A desktop controller has a folded shell, open below. This part closes it and carries the electronics and the feet.

Datum: x from the middle, y back from the front wall.

- Shell 128 wide and 180 deep, with rounded folds of 2 mm outside radius along both lower sides. Its inward lips hold M3 nuts at x = ±56.5, y = 32 and 148.
- Circuit board with holes at x = ±40, y = 57 and 151, to stand 8 mm above this part's underside. Its motor drivers, around y = 124, need air from below.
- Four rubber feet, 18 mm across, each held by an M3 screw from below, at x = ±47, y = 15 and 165.
- The controller weighs 0.9 kg and is pressed by fingers on top.
- Removed for service with a screwdriver.
- 300 a year, with no press tools.

A flat sheet is enough, so it is laser cut from DC01 steel and needs no bends. At 1.5 mm it is thick enough to hold pressed-in nuts and standoffs, which spares the fitter any loose nuts inside the case.

It measures 123 x 179.6 mm. It lies against the lips from below. The 2.5 mm left at each side ends it 0.5 mm short of where the shell's folds curve up, so no bare edge juts out under them.

All twelve round holes are 4.2 mm. Eight take pressed-in hardware for the feet and the board; the four at the lips let M3 screws through with 0.6 mm of play all round, which absorbs the shell's folding error. Under the drivers are eight slots, 3 x 36 mm on an 8 mm pitch, for cooling air.

The model, in build123d:

```python
"""Bottom plate."""

from build123d import *

CLINCH_HOLE = 4.2
SEAM = 0.2
DESK_W = 128
DESK_L = 180
LIP_SCREW_X = 56.5
LIP_SCREW_Y = (32, 148)
FLOOR_T, FLOOR_INSET = 1.5, 2.5
FOOT_X = 47
FOOT_Y = 15
MAIN_Y = 104
MAIN_HOLES = (80, 94)


def corners(size, centre=(0, 0)):
    return [(centre[0] + a * size[0] / 2, centre[1] + b * size[1] / 2) for a in (-1, 1) for b in (-1, 1)]


LIP_SCREWS = [(s * LIP_SCREW_X, y) for s in (-1, 1) for y in LIP_SCREW_Y]
FEET = corners((2 * FOOT_X, DESK_L - 2 * FOOT_Y), (0, DESK_L / 2))
MAIN_POSTS = corners(MAIN_HOLES, (0, MAIN_Y))

with BuildPart() as plate:
    with BuildSketch():
        with Locations((0, DESK_L / 2)):
            RectangleRounded(DESK_W - 2 * FLOOR_INSET, DESK_L - 2 * SEAM, 2)
        with Locations(*FEET, *MAIN_POSTS):
            Circle(CLINCH_HOLE / 2, mode=Mode.SUBTRACT)
        with Locations(*LIP_SCREWS):
            Circle(2.1, mode=Mode.SUBTRACT)
        with Locations((0, MAIN_Y + 20)), GridLocations(8, 1, 8, 1):  # vents under the drivers
            SlotOverall(36, 3, rotation=90, mode=Mode.SUBTRACT)
    extrude(amount=FLOOR_T)

result = plate.part
```
